Background: a 12 g glider needs a horizontal tail that trims it as built, since nobody adjusts it at the factory. Dimensions are in mm, x forward from the tail end, z up from the skid's sole.

Requirements:
- At least 40 cm² of area, set 2.5° leading edge up.
- Seat against the boom's flat underside at z 4.9, which ends at x 50.
- Take the boom's key: x 8 to 20, 3.6 wide, hanging 2.2 below the flat. It must hold the tail square.
- Take a retaining clip from below, centred at x 35: foot 22 × 5 × 1.2 with its sole at z 0, and two prongs 14 apart inside, 1.4 thick and up to 3.1 wide. Barbs at their tips reach 0.8 inward and must pass through too.
- Let the user trim each side by ±10° with the fingers, and keep that set.
- Survive knocks; at most 0.8 g.
- 200,000 a year.

Polypropylene bead foam takes the knocks and can be bent to a lasting set, so trim needs no hinge. The plate is 104 × 45.6 × 3 mm with rounded corners, about 45 cm².

The 2.5° is moulded in by a pad under the boom. It stands 0.7 mm above the plate at the front and 2.7 mm at the rear, so the tail cannot be fitted at a wrong angle. The pad's slot is 3.4 mm wide for the 3.6 mm key, and that squeeze keeps the tail square. The recess for the clip's foot has its ceiling at z 1.0, 0.2 mm below the foot's top, so the foot presses the pad against the boom.

Each trim tab is about 15 mm deep. A crease 0.8 mm deep in the underside decides where it bends; the 2.2 mm left is still thicker than a 2 mm bead. A slit beside the pad, 1.2 mm wide below and 0.3 above, frees its inner end. Creases, slits and recess all open downward along the mould's pull.

The model, in CadQuery:

```python
"""Tailplane."""

import math
import cadquery as cq

DRAFT = 1.5
TAIL_X, TAIL_SPAN, TAIL_TAPER = (4.2, 49.8), 104, 1
TAIL_Z, TAIL_T, TAIL_EDGE = 1.2, 3, 1.3  # TAIL_Z: the underside at the leading edge
TAIL_INCIDENCE = 2.5  # leading edge up, set by the wedge of the pad, so that it glides in trim as moulded
TAIL_CORNERS = (9, 19)
PAD_W, PAD_TOP_W, PAD_Z = 16, 10, 4.9
KEY_X, KEY_W, KEY_H, KEY_GRIP = (8, 20), 3.6, 2.2, 0.2  # under the boom, tight in the pad
TRIM_X = 19
TRIM_Y = 8.9
CREASE_W, CREASE_DEPTH, CREASE_SLOPE = 2.6, 0.8, 60  # in the underside, so that a tab bends there and keeps its set; the web is thicker than a bead
SLIT_W = (1.2, 0.3)  # below and above: a hairline at the foot of the pad frees each tab's inner end
CLIP_X, CLIP_FOOT, CLIP_BITE = 35, (22, 5, 1.2), 0.2  # snap piece, whose foot presses the tailplane against the boom
PRONG_GAP = 14
PRONG_T = 1.4
PRONG_W = 2.3
BARB = 0.8
TAIL = cq.Location((TAIL_X[1], 0, TAIL_Z), (0, -TAIL_INCIDENCE, 0)) * cq.Location((-TAIL_X[1], 0, 0))


def drafted(x, width, z, height, radius=0.8):
    """A slot or tenon from x[0] to x[1], of that width at z, opening by the draft over height (downward if negative)."""
    return (
        cq.Workplane("XY", origin=(sum(x) / 2, 0, z))
        .rect(x[1] - x[0] - 2 * radius, width - 2 * radius)
        .offset2D(radius)
        .extrude(height, taper=-DRAFT)
    )


def prong_slots(spread):
    """From and to along x. The barbs pass freely, and the prongs have room to spread."""
    inner, outer = PRONG_GAP / 2 - BARB - 0.05, PRONG_GAP / 2 + PRONG_T + spread
    return [(CLIP_X - outer, CLIP_X - inner), (CLIP_X + inner, CLIP_X + outer)]


def tab_cuts():
    """Both tabs' creases and slits."""
    foot = CREASE_W / 2
    crest = foot - (CREASE_DEPTH + 0.1) / math.tan(math.radians(CREASE_SLOPE))
    crease = (
        cq.Workplane("XZ", origin=(0, TRIM_Y, 0))
        .polyline([(TRIM_X - foot, -0.1), (TRIM_X + foot, -0.1), (TRIM_X + crest, CREASE_DEPTH), (TRIM_X - crest, CREASE_DEPTH)])
        .close()
        .extrude(-TAIL_SPAN / 2)
    )
    (below, above), top = SLIT_W, TAIL_T + 0.1
    slit = (
        cq.Workplane("YZ")
        .polyline([(TRIM_Y - below / 2, -0.1), (TRIM_Y + below / 2, -0.1), (TRIM_Y + above / 2, top), (TRIM_Y - above / 2, top)])
        .close()
        .extrude(TRIM_X + CREASE_W / 2)
    )
    cuts = crease.union(slit).mirror("XZ", union=True)
    return cq.Workplane(obj=cuts.val().moved(TAIL))


def make_tailplane():
    (x0, x1), half, underside = TAIL_X, TAIL_SPAN / 2, cq.Plane(TAIL)
    plate = (
        cq.Workplane("XY")
        .polyline([(x0, -half + TAIL_TAPER), (x1, -half - TAIL_TAPER / 2), (x1, half + TAIL_TAPER / 2), (x0, half - TAIL_TAPER)])
        .close()
        .extrude(TAIL_T)
        .edges("|Z and <X").fillet(TAIL_CORNERS[0])
        .edges("|Z and >X").fillet(TAIL_CORNERS[1])
        .faces("|Z").edges().fillet(TAIL_EDGE)
    )
    sections = []
    for plane, offset, width, inset in ((underside, TAIL_T - 0.8, PAD_W + 3, 0.25), (cq.Plane.XY(), PAD_Z, PAD_TOP_W, 0.7)):  # raised pad under the boom
        section = (
            cq.Workplane(plane)
            .workplane(offset=offset)
            .center((x0 + x1) / 2, 0)
            .rect(x1 - x0 - 2 * inset - 4, width - 4)
            .offset2D(2)
        )
        sections.append(section.val())
    pad = cq.Workplane(obj=cq.Solid.makeLoft(sections, True))

    part = cq.Workplane(obj=plate.val().moved(TAIL)).union(pad)
    part = part.cut(drafted(KEY_X, KEY_W - KEY_GRIP, PAD_Z - KEY_H - 0.1, KEY_H + 0.5))
    for core in tailplane_cores():
        part = part.cut(core)
    return part


def tailplane_cores():
    """The recess for the clip's foot, the prongs' slots, and the cuts round the trim tabs."""
    length, width, thick = CLIP_FOOT
    recess = drafted((CLIP_X - length / 2 - 0.1, CLIP_X + length / 2 + 0.1), width + 0.2, thick - CLIP_BITE, -3, 0.2)
    return [recess, *(drafted(x, PRONG_W + 0.6, PAD_Z + 0.5, -PAD_Z - 1, 0.2) for x in prong_slots(0.1)), tab_cuts()]


result = make_tailplane()
```
